400 a year, two per machine. A beam under each end of a vibrating tray passes the push of two voice coils into the tray's thin top plate.

Datum: the beam's middle, x toward the tray's end, y along the beam. Above lies a 7 mm aluminium plate with a recess that leaves x −35 to +35 and y ±124 free; M3 screws come down through it at (±15.5, ±64), (±15.5, ±96), (15.5, 0) and (15.5, ±111). Below, coil bobbins sit at (0, ±80), each with a 6 mm spigot 3 mm long and two M4 threads at y ±10 from its centre. Round each bobbin a tray spring, 39 mm inside and 44 mm outside, pushes up on the beam. A guide post with two M4 threads hangs at (−15, −50) and (−5, −50). Rubber stops strike from below at (0, ±111). Within the plate's recess stand the feeder's fixed end plate, from x +23, and its side covers, from y ±120; both reach 1 mm above the beam's underside at rest, and the tray moves 5 mm up and down.

Each coil pushes about 15 N up or down, to 100 Hz. The bobbins must line up with the magnets within their 1.5 mm gaps, so allow for two 6 mm setting pins at (10, ±40). Moving weight costs force.

Everything on this beam moves, so it is aluminium: 42 x 234 x 8 mm of 6061 weighs about 0.2 kg. It starts as flat bar; the holes and outline are milled from one side, then the back.

Bobbins and guide post are screwed from above, before the top plate goes on. Their M4 heads sink into 4.5 mm counterbores, so the plate lies flat on the beam, and 3.5 mm of metal stays under each head.

Eleven M3 threads take the top plate. Four of them surround each coil, so the push goes straight up into the plate and hardly bends the beam. One more stands beside each rubber stop, where the blow comes in.

The length of 234 mm reaches over the stops at ±111 and stays 3 mm clear of the side covers. The width of 42 mm stays 2 mm clear of the end plate and backs the springs' wire to just past its middle; the outer 1 mm overhangs at the sides. Two 6 mm holes centre the bobbins' spigots, and two more take the setting pins that hold the beam in line while the guide post is tightened.

The model, in build123d:

```python
"""Coil beam. z = 0 is its underside."""

from functools import cache
from build123d import *

def pairs(x, *ys):
    """Places left and right of the middle."""
    return [(side * x, y) for y in ys for side in (-1, 1)]


def shifted(points, x, y):
    return [(p[0] + x, p[1] + y, *p[2:]) for p in points]


def rectangle(x0, x1, y0, y1, r=0):
    return [(x0, y0, r), (x1, y0, r), (x1, y1, r), (x0, y1, r)]


CLEAR = {2.5: 2.9, 3: 3.4, 4: 4.5, 5: 5.5, 6: 6.6}  # ISO 273 medium clearance holes
LEAD_IN = 0.5
COIL_X = 175
COIL_Y = 80
COIL_SPIGOT = 6
BEAM_W, BEAM_L, BEAM_T = 42, 234, 8
BEAM_SCREWS = [*pairs(15.5, -COIL_Y - 16, -COIL_Y + 16, COIL_Y - 16, COIL_Y + 16), (15.5, -111), (15.5, 0), (15.5, 111)]
COIL_SCREWS = [(0, -10), (0, 10)]
GUIDE_X = COIL_X - 10
GUIDE_SPAN = 100
GUIDE_SCREWS = pairs(5, 0)
SETTING_HOLES = [(10, -40), (10, 40)]  # two pins through these hold the bobbins centred while the guide post's screws are tightened
CUT = Mode.SUBTRACT


def level(z):
    return Plane.XY.offset(z)


def facing(plane):
    """The same plane, looking the other way; its x axis stays."""
    return Plane(plane.origin, x_dir=plane.x_dir, z_dir=-plane.z_dir)


def outline(corners, plane=Plane.XY):
    """A sketch through corners (x, y) or (x, y, radius)."""
    with BuildSketch(plane) as s:
        Polygon(*[c[:2] for c in corners], align=None)
        for x, y, *r in corners:
            if r and r[0]:
                fillet(s.vertices().sort_by_distance((x, y, 0))[0], r[0])
    return s.sketch


def prism(corners, plane, height, mode=Mode.ADD):
    extrude(outline(corners, plane), amount=height, dir=plane.z_dir, mode=mode)


def block(x0, x1, y0, y1, z0, z1, r=0, mode=Mode.ADD):
    prism(rectangle(x0, x1, y0, y1, r), level(z0), z1 - z0, mode)


def rounds(plane, points, d, height, mode=Mode.ADD):
    """Round bosses that stand on the plane; a negative height goes behind it."""
    with BuildSketch(plane) as s:
        with Locations(*points):
            Circle(d / 2)
    extrude(s.sketch, amount=height, dir=plane.z_dir, mode=mode)


def holes(plane, points, d, depth):
    """Holes that go behind the plane; a negative depth goes before it."""
    rounds(plane, points, d, -depth, CUT)


def lead_ins(plane, points, d, width=0.3):
    """Chamfers at the mouths of holes that go behind the plane."""
    with Locations(*[plane.location * Pos(*q) for q in points]):
        Cone(d / 2, d / 2 + width, width, align=(Align.CENTER, Align.CENTER, Align.MAX), mode=CUT)


BEAM_POST_SCREWS = shifted(GUIDE_SCREWS, GUIDE_X - COIL_X, -GUIDE_SPAN / 2)
SINK4_D = 8
SINK4_DEEP = 4.5
BOBBINS_AT = [(0, -COIL_Y), (0, COIL_Y)]
BOBBIN_SCREWS = [q for at in BOBBINS_AT for q in shifted(COIL_SCREWS, *at)]


@cache
def make_coil_beam():
    with BuildPart() as p:
        block(-BEAM_W / 2, BEAM_W / 2, -BEAM_L / 2, BEAM_L / 2, 0, BEAM_T, 3)
        holes(level(BEAM_T), BEAM_SCREWS, 3, BEAM_T)
        holes(level(BEAM_T), BOBBIN_SCREWS + BEAM_POST_SCREWS, CLEAR[4], BEAM_T)
        holes(level(BEAM_T), BOBBIN_SCREWS + BEAM_POST_SCREWS, SINK4_D, SINK4_DEEP)
        holes(level(BEAM_T), BOBBINS_AT + SETTING_HOLES, COIL_SPIGOT, BEAM_T)
        lead_ins(facing(level(0)), BOBBINS_AT, COIL_SPIGOT, LEAD_IN)
    return p.part


result = make_coil_beam()
```
